Each fork of a 1,400 kg stacker has two upright side members, which turn up into the carriage. Design one that fits all four places; 1,200 a year. Datum: x = 0 at the fork face, positive toward the mast; z = 0 on the floor.

- Its share of the load is 3.43 kN, 600 mm out from the fork face.
- The fork's deck lies flush with its top at z = 90. The tip's closing band takes over at x = -970.
- The carriage's back plate has its front face at x = 85 and is 15 thick. It starts at z = 90 and goes up to 578.
- A sheet cover forms the fork face, x = 0 to 3. Its M5 screws are at z = 230 and 470. No part may stand proud of it above the fork.
- Sensor leads cross at x = 45, z = 235, in a grommet for a 24 mm hole.
- A chassis bar stands at x = 100, up to z = 80.
- Keep 25 mm off the floor.

The heel decides this part. Bent or forged, it would need tooling; laser-cut from 20 mm S355, the bar and its heel are one piece with no weld at the corner.

The blade is 60 deep, from z = 30 to 90. At the fork face it sees 3.43 kN x 600 mm / 12,000 mm³ = 172 MPa. Just above the corner the heel is also 60 wide, and with 655 mm of lever it reaches 187 MPa, plus 3 MPa of pull. The plate yields at 345 MPa.

The inner corner has a 25 mm radius that starts at the fork face and lies behind it, so a pallet can still touch the face. The local peak there needs a test. Above it the heel widens to 82 mm, which leaves plenty round the 24 mm lead hole.

At the back a haunch slopes out to x = 100, and the back plate stands on it.

The part in CadQuery (millimetres):

```python
"""Fork bar. One side of a fork. Its heel rises inside the carriage box from a round throat, and the back plate stands on its haunch.
It is drawn lying flat: x is the brief's x, y is the brief's z (height from the floor), and z runs through the thickness."""

import cadquery as cq

AFT = (-1, 0, 0)
LEFT = (0, 1, 0)
GROUND_CLEARANCE = 30
FORK_TOP = 90
BAR_T = 20
HEEL_TOP = 540
HEEL_X, HEEL_R, HAUNCH_R = 80, 25, 30  # the heel's radius lies behind the fork face
NOSE_ROOT = -970
BOX_DEPTH = 100
BOX_SHEET = 3
BACK_T = 15
BACK_X = BOX_DEPTH - BACK_T
COVER_SCREW_Z = (230, 470)
HEEL_WAY = (45, 235)
LARGE_WAY = 24


def outline(points, thickness):
    """A plate through corners (x, y), or (x, y, radius) where they are rounded."""
    plate = cq.Workplane("XY").polyline([p[:2] for p in points]).close().extrude(thickness)
    for x, y, *radius in points:
        if radius:
            corner = cq.selectors.NearestToPointSelector((x, y, thickness / 2))
            plate = plate.edges("|Z").edges(corner).fillet(radius[0])
    return plate


brow = FORK_TOP + 2 * HEEL_R
haunch = [(HEEL_X, GROUND_CLEARANCE, 15), (HEEL_X, FORK_TOP - (BOX_DEPTH - HEEL_X), HAUNCH_R), (BOX_DEPTH, FORK_TOP), (BACK_X, FORK_TOP)]
throat = [(BOX_SHEET, brow), (HEEL_R, brow, 20), (HEEL_R, FORK_TOP, HEEL_R)]
part = outline([(NOSE_ROOT, GROUND_CLEARANCE), *haunch, (BACK_X, HEEL_TOP), (BOX_SHEET, HEEL_TOP), *throat, (NOSE_ROOT, FORK_TOP)], BAR_T)
part = part.cut(cq.Workplane("XY").pushPoints([HEEL_WAY]).circle(LARGE_WAY / 2).extrude(BAR_T))
screw_holes = (
    cq.Workplane(cq.Plane(origin=(BOX_SHEET, 0, 0), xDir=LEFT, normal=AFT))
    .pushPoints([(z, -BAR_T / 2) for z in COVER_SCREW_Z])
    .circle(5 / 2)
    .extrude(-16)
)
part = part.cut(screw_holes)

result = part
```
